- A litter press has an upright end wall, a plate 594 wide and 8 thick. Its lower edge is not fastened between screws at x ±250; the container's floor, 4 thick, only butts against its inner face at z 0 to 4. This piece stiffens that edge from outside.
- Datum: middle of the wall's lower edge, on its outer face; x along the wall, z up, mm.
- The wall offers three M5 threads at x −150, 20 and 190, all at z 22.
- Above, a gearbox support starts at z 31, x −55 to −25. Outwards there is 80 of room. Past the wall's end at x −297 another 100 is free.
- Load: a push of 200 N by hand or knee at the middle of the edge.
- Outdoors, wet and gritty.
- Two pieces a year.

A push at the middle of a 500 mm span bends the edge with 200 N x 0.5 m / 4 = 25 N·m. That leaves out the floor, which stops an inward push as soon as the wall touches it; a pull of 200 N on the edge gets no such help. What helps is depth away from the wall, and there is plenty of room outwards but only 31 mm upwards.

A stock angle of 20 x 20 x 3 mm in 6061-T6 does this. Its own stiffness (about 4,000 mm⁴) is nearly twice that of the lowest 50 mm of the wall (2,100 mm⁴). It takes some 16 N·m of the push, at 56 MPa.

One leg lies flat on the wall with three 5.5 mm holes; the other stands out at the bottom, where it leaves the screw heads open to the key. Set 10 mm above the wall's edge, its top is at z 30, just under the gearbox support.

The piece is sawn to 592 mm and drilled. It runs from x −296 to 296 and so ends 1 mm short of the wall at each end. At 666 mm it would use the free room past the wall's rear end and stick out 73 mm there. Nothing needs that length, and the bare end could catch or cut a passer-by at the knee. The sawn edges are broken by 0.5 mm.

The part in CadQuery (millimetres):

```python
"""Sill. In this program x runs against the wall's x, y points out from the wall, and z 0 lies at the wall's z 10."""

import cadquery as cq

SILL, SILL_X, SILL_Z, SILL_SCREW_X = 20, (-296, 296), 10, (-150, 20, 190)  # ends with the wall, so that nothing sticks out at the knee
SILL_T = 3
SAWN_BREAK = 0.5  # on the edges of both sawn ends
CLEAR = {2: 2.4, 2.5: 2.9, 3: 3.4, 4: 4.5, 5: 5.5, 6: 6.6, 8: 9, 10: 11}

SILL_SCREWS = [(x, SILL_Z + 12) for x in SILL_SCREW_X]


def make_sill():
    return (
        cq.Workplane("YZ", origin=(-SILL_X[1], 0, 0))
        .polyline([(0, 0), (SILL, 0), (SILL, SILL_T), (SILL_T, SILL_T), (SILL_T, SILL), (0, SILL)])
        .close()
        .extrude(SILL_X[1] - SILL_X[0])
        .faces("<X or >X")
        .edges()
        .chamfer(SAWN_BREAK)
        .copyWorkplane(cq.Workplane("XZ"))
        .pushPoints([(-x, z - SILL_Z) for x, z in SILL_SCREWS])
        .hole(CLEAR[5], SILL_T)
    )


result = make_sill()
```
